A piston rod rises 4.54 mm and must draw two rollers inward and up, to push a gripper's needles out. This part joins rod and rollers. Heights are from the rod's end when withdrawn.

- Rod: 4.97 mm, tapped M2.5, on the centreline. The cap screw is driven from above; its head is 4.5 mm across.
- Rollers: 7.03 mm across, 4 mm long. They go from x = ±13.97, 13.4 high, to x = ±8.6, 16.5 high.
- Force: 79 N up, 66 N down, shared by both.
- It moves in a well 5.3 mm wide and 44.7 mm long with round ends. The well's floor is at 5.0, open for 21.3 mm in the middle.
- A fixed 4 mm pin crosses the centreline at 14.5.
- Two moving 4 mm pins cross the well at its ends, each tied to the roller of the other side. They go from x = ±22.13, 8.9 high, to x = ±27.5, 12.0 high.
- A cover lies at 24.7.
- No grease. 500 a year.

While the rod rises 4.54 mm the rollers rise 3.1 and move in by 5.37. Seen from the yoke they sink 1.44 mm, so its two slots fall inward at 15 degrees. They are 7.15 mm wide, which leaves the rollers 0.12 mm, and run 0.8 mm past the travel at each end.

The well takes 5 mm plate. 7075-T6 is laser-cut; the slots, foot and screw seat are left full and milled in one clamping, so that they agree. Hard anodising protects the flanks where the rollers run.

A fork 5 mm wide is open at the top. It clears the fixed pin by 0.5 mm a side and lets the 4.5 mm screw head down to its seat. The arms start 5.3 mm up, just above the well's floor. Their ends are rounded to 5 mm, which clears the moving pins by 0.9 mm. The foot is weakest, at its 2.9 mm screw hole: (40 N x 13 mm + 11 N x 11 mm) / 7.1 mm³ is about 90 MPa.

CAD program (build123d, mm):

```python
"""Yoke, lying flat: y is the height above the rod's end, and z runs through the plate from 0 to 5."""

from math import cos, radians, sin, tan
from build123d import *

LEAD_IN = 0.3
CLEARANCE = {2: 2.4, 2.5: 2.9, 3: 3.4}
NEEDLE_ANGLE = 30
YOKE_ANGLE = 15  # the slots fall inward while the rollers' path climbs, and cross it at 45 degrees
DEPTH_SET = 2  # needle tips above the gripper's face, at the set depth
DEPTH_MAX = 2.5
TIP_RECESS = 0.6  # withdrawn tips lie this far below the face
SIN, COS, TAN = (f(radians(NEEDLE_ANGLE)) for f in (sin, cos, tan))
YOKE_SIN, YOKE_COS, YOKE_TAN = (f(radians(YOKE_ANGLE)) for f in (sin, cos, tan))
TIP_STROKE = DEPTH_MAX + TIP_RECESS
TIP_LIFT = DEPTH_SET + TIP_RECESS
SIDE_STROKE = TIP_STROKE / TAN
STROKE_PER_DEPTH = 1 + YOKE_TAN / TAN
STROKE, LIFT = TIP_STROKE * STROKE_PER_DEPTH, TIP_LIFT * STROKE_PER_DEPTH
BODY_H = 35
CLIP_Z = 0.9
CLIP_T = 1
CAP_T = 3.5
PISTON_LAND_H = 4
PISTON_FOOT_H = 1
PISTON_STOP_H = 0.5
PISTON_H = PISTON_FOOT_H + PISTON_LAND_H + PISTON_STOP_H
ROD_L = 27.6
CAP_Z = CLIP_Z + CLIP_T
CAP_TOP_Z = CAP_Z + CAP_T
PISTON_Z = CAP_TOP_Z + LIFT
HEAD_H = 29
FACE_Z = BODY_H + HEAD_H
CAM_OVERRUN = 0.8  # at both ends of every slot: the stroke ends in the cylinder, never in the cam
PIN_PLACES = DRIVEN_PIN, STEADY_PIN = (-8.6, 0), (27.5, -4.5)  # the yoke drives the first, on the needles' line of thrust
PIN_DROP = 9  # the driven pin below the face when the needles are fully out
PIN_TOP_Z = FACE_Z - PIN_DROP
YOKE_L, YOKE_H, YOKE_T, YOKE_SLOT_W = 40.4, 19, 5, 7.15
YOKE_FOOT_L, YOKE_FOOT_H, YOKE_ARM_RISE = 14, 4.5, 5.3
YOKE_FORK_W, YOKE_SEAT_W, YOKE_SEAT_H, YOKE_THROAT_RISE = 5, 7.8, 2.5, 9.5
YOKE_END_R, YOKE_CORNER_R = 5, 1.6
YOKE_Z = PISTON_Z + PISTON_H + ROD_L
YOKE_SCREW_THREAD = 2.5
YOKE_SLOT_RISE = PIN_TOP_Z - TIP_STROKE / 2 - (YOKE_Z - LIFT + STROKE / 2)
YOKE_SLOTS = [((way * (DRIVEN_PIN[0] - SIDE_STROKE / 2), YOKE_SLOT_RISE), -way * YOKE_ANGLE) for way in (1, -1)]
YOKE_SLOT_RUN = SIDE_STROKE / YOKE_COS + 2 * CAM_OVERRUN
HANGING = (Align.CENTER, Align.CENTER, Align.MAX)


def corners_at(sketch, test):
    return [v for v in sketch.vertices() if test(abs(v.X), v.Y)]


def near(a, b):
    return abs(a - b) < 1e-4


def yoke_outline(stock=0):
    """Two rising arms on a foot; the fork between them widens to the seat of the screw. stock lies on the foot and the seat."""
    foot, end, fork, seat = YOKE_FOOT_L / 2, YOKE_L / 2, YOKE_FORK_W / 2, YOKE_SEAT_W / 2
    half = [(foot, -stock), (foot, YOKE_ARM_RISE), (end, YOKE_ARM_RISE + (end - foot) * YOKE_TAN), (end, YOKE_H), (fork, YOKE_H),
            (fork, YOKE_THROAT_RISE), (seat, YOKE_FOOT_H + YOKE_SEAT_H), (seat, YOKE_FOOT_H + stock)]
    with BuildSketch() as outline:
        Polygon(*half, *[(-x, y) for x, y in reversed(half)], align=None)
        fillet(corners_at(outline, lambda x, y: near(x, foot) or near(x, seat)), YOKE_CORNER_R)
        fillet(corners_at(outline, lambda x, y: near(x, end)), YOKE_END_R)
        chamfer(corners_at(outline, lambda x, y: near(x, fork) and near(y, YOKE_H)), 2 * LEAD_IN)
    return outline.sketch


with BuildPart() as yoke:
    extrude(yoke_outline(), YOKE_T, dir=(0, 0, 1))
    with BuildSketch():
        with Locations(*[Location(centre, angle) for centre, angle in YOKE_SLOTS]):
            SlotCenterToCenter(YOKE_SLOT_RUN, YOKE_SLOT_W)
    extrude(amount=YOKE_T, mode=Mode.SUBTRACT)
    with Locations(Location((0, 0, YOKE_T / 2), (90, 0, 0))):
        Cylinder(CLEARANCE[YOKE_SCREW_THREAD] / 2, YOKE_FOOT_H, align=HANGING, mode=Mode.SUBTRACT)

result = yoke.part
```
